Two stub axles carry a powder hopper's steel ring in its yoke. The ring is 440 mm across, 45 mm high and 3 mm thick; a stub is welded on each side, pointing straight out, with its axis 27 mm above the ring's lower edge.

Measured from the ring's centre, the yoke's band lies from 249 to 255 mm and has a round saddle of 21.3 mm diameter in its top edge. Guide bars outside it reach to 261 mm and leave 40 mm between them. The full hopper puts about 160 N on each stub. For cleaning, ring and hopper are lifted out by hand, and there is nothing else to hold them by. The room outside the guide bars is free. 120 a year.

The saddle fits 21.3 mm, which is a standard pipe size, so I saw the stub from S235 pipe with a 2.6 mm wall. It needs no turning and welds easily to the ring.

Strength hardly matters. The yoke's band is 32 mm from the ring, so 160 N bends the pipe with 5 N m, about 8 MPa.

The length comes from the hands. At 125 mm the stub ends 345 mm from the centre, which leaves 84 mm outside the guide bars, enough to grip. A pipe is also kinder to hold than a thin bar. A bare saw cut would leave its outer end sharp where the hand lies, so that end's inner and outer edges are chamfered by 0.5 mm. A hand deburring tool does it, and 1.6 mm of the wall stays flat between them.

Both ends are cut square. Against a ring of 220 mm radius that leaves a gap of only 0.3 mm at the pipe's sides, which the weld fills, so I don't shape the welded end.

CAD program (FreeCAD, mm):

```python
"""Trunnion. Lies along z; z = 0 is the end welded to the ring, 220 mm from the ring's centre."""

import FreeCAD as App
import Part
from FreeCAD import Vector

TRUNNION_D = 21.3
TRUNNION_WALL = 2.6
TRUNNION_L = 125
EDGE_BREAK = 0.5  # on the outer end, where the hand lies

inner = TRUNNION_D - 2 * TRUNNION_WALL
outer = TRUNNION_D
length = TRUNNION_L

result = Part.makeCylinder(outer / 2, length).cut(Part.makeCylinder(inner / 2, length))
outer_end = [edge for edge in result.Edges if edge.BoundBox.ZMin > length - 0.1]
result = result.makeChamfer(EDGE_BREAK, outer_end)
Part.show(result)
```
